The rear of a battery case with a clear inside of 127.6 × 437.6 mm has to be closed by a panel that carries the electrical fittings and lets air through. From its centre (x across, z up) these are a breaker with a 55 × 30 mm boss at z −58 and M3 screws at x ±19, z −58 ±26.2; two DC sockets with 70 × 22 mm bodies at z −142 and −184 and M4 screws at x ±41; and two M5 earth studs at x ±30, z −104. The case's top and bottom each offer flush M4 screws at x −32.5 and 47, 8.5 mm from the rear face. Plugging in a cable may push with 250 N, and live screws stand only 6.5 mm from a wall inside; openings must stop a 12 mm finger. Indoors, 4,000 a year.

A 1.2 mm sheet this size would give way when a cable is plugged in, so all four edges are turned in by 15 mm. The flanges stiffen the panel and also give the screws in the case's top and bottom something to hold. How far it still bends is to be tested.

It is DC01, turret punched, braked and powder coated, with the earth points masked. The corners stay open, so no weld is needed. A panel exactly as large as the clear inside would not go in, as some 0.08 mm of paint on each face of panel and case makes it 4 × 0.08 = 0.3 mm too large. So it is 1 mm smaller both ways, 126.6 × 436.6 mm, which leaves 1 - 0.3 = 0.7 mm for the tolerance of the bends. The screws close the gap that remains at top and bottom.

Openings for breaker and sockets are 0.4 mm larger than their bodies. Rivet bushes, flared flush into the sheet, give M4 threads for the sockets and in the top and bottom flanges. The breaker has its own threads and needs only 3.4 mm holes.

The free upper half takes 12 × 20 vent holes of 5 mm at 8 mm pitch. They open 240 × 19.6 = 4,700 mm², and each is far too small for a finger.

CAD program (CadQuery, mm):

```python
"""Rear panel. Openings for two ports, the breaker and vents.

x and z start at the panel's centre, y at the case's open front, 640 mm before
the panel's outer face. Seen from behind, +x is on the left.
"""

import cadquery as cq

WIDTH, HEIGHT, DEPTH = 130, 440, 640
T = 1.2
OUT_X, OUT_Z = WIDTH / 2, HEIGHT / 2
PLAY = 0.5  # on each side, for paint and the tolerance of the bends
HALF_X, HALF_Z = OUT_X - T - PLAY, OUT_Z - T - PLAY
BUSH_SINK = (7.6, 6.7, 90)
STUD = 5
REAR_FLANGE = 15
PORT = (70, 22)
PORT_ZS = (-142, -184)
PORT_SCREW_X = 41
EARTH_X = 30
EARTH_Z = -104
BREAKER_Z = -58
BREAKER_BOSS = (30, 55)
BREAKER_SCREWS = (52.4, 38)
VENT_Z, VENT_D, VENT_PITCH, VENTS = 124, 5, 8, (12, 20)
SIDES = (1, -1)

REAR_SCREWS = [(x, 631.5) for x in (-32.5, 47)]
PORT_SCREWS = [(z, s * PORT_SCREW_X) for z in PORT_ZS for s in SIDES]
EARTH_STUDS = [(EARTH_Z, s * EARTH_X) for s in SIDES]


def block(x, y, z, bends, radius):
    """Block from the flanges' rim towards the rear, rounded along two of its rear edges."""
    return (
        cq.Workplane("XY", origin=(0, DEPTH - REAR_FLANGE, 0))
        .box(x, y, z, centered=(True, False, True))
        .edges(f">Y and {bends}")
        .fillet(radius)
    )


def pan():
    """A wall across the case with four flanges, open at the corners."""
    x, z, corner = 2 * HALF_X, 2 * HALF_Z, 3 * T
    upright = block(x - 2 * corner, REAR_FLANGE, z, "|X", 2 * T).cut(
        block(x - 2 * corner, REAR_FLANGE - T, z - 2 * T, "|X", T)
    )
    across = block(x, REAR_FLANGE, z - 2 * corner, "|Z", 2 * T).cut(
        block(x - 2 * T, REAR_FLANGE - T, z - 2 * corner, "|Z", T)
    )
    return upright.union(across)


# Workplanes that point out of the sheet; on the rear, points are (z, x)
rear = cq.Workplane("ZX", origin=(0, DEPTH, 0))
top = cq.Workplane("XY", origin=(0, 0, HALF_Z))
bottom = cq.Workplane("YX", origin=(0, 0, -HALF_Z))

sink_d, bush_d, sink_angle = BUSH_SINK

panel = (
    pan()
    # bushes
    .copyWorkplane(top)
    .pushPoints(REAR_SCREWS)
    .cskHole(bush_d, sink_d, sink_angle, depth=2 * T)
    .copyWorkplane(bottom)
    .pushPoints([(y, x) for x, y in REAR_SCREWS])
    .cskHole(bush_d, sink_d, sink_angle, depth=2 * T)
    .copyWorkplane(rear)
    .pushPoints(PORT_SCREWS)
    .cskHole(bush_d, sink_d, sink_angle, depth=2 * T)
    # breaker screws
    .copyWorkplane(rear)
    .center(BREAKER_Z, 0)
    .rarray(BREAKER_SCREWS[0], BREAKER_SCREWS[1], 2, 2)
    .hole(3.4, 2 * T)
    # earth studs
    .copyWorkplane(rear)
    .pushPoints(EARTH_STUDS)
    .hole(STUD, 2 * T)
    # ports
    .copyWorkplane(rear)
    .pushPoints([(z, 0) for z in PORT_ZS])
    .rect(PORT[1] + 0.4, PORT[0] + 0.4)
    .cutBlind(-T)
    # breaker
    .copyWorkplane(rear)
    .center(BREAKER_Z, 0)
    .rect(BREAKER_BOSS[0] + 0.4, BREAKER_BOSS[1] + 0.4)
    .cutBlind(-T)
    # vents
    .copyWorkplane(rear)
    .center(VENT_Z, 0)
    .rarray(VENT_PITCH, VENT_PITCH, VENTS[1], VENTS[0])
    .circle(VENT_D / 2)
    .cutBlind(-T)
)

result = panel
```
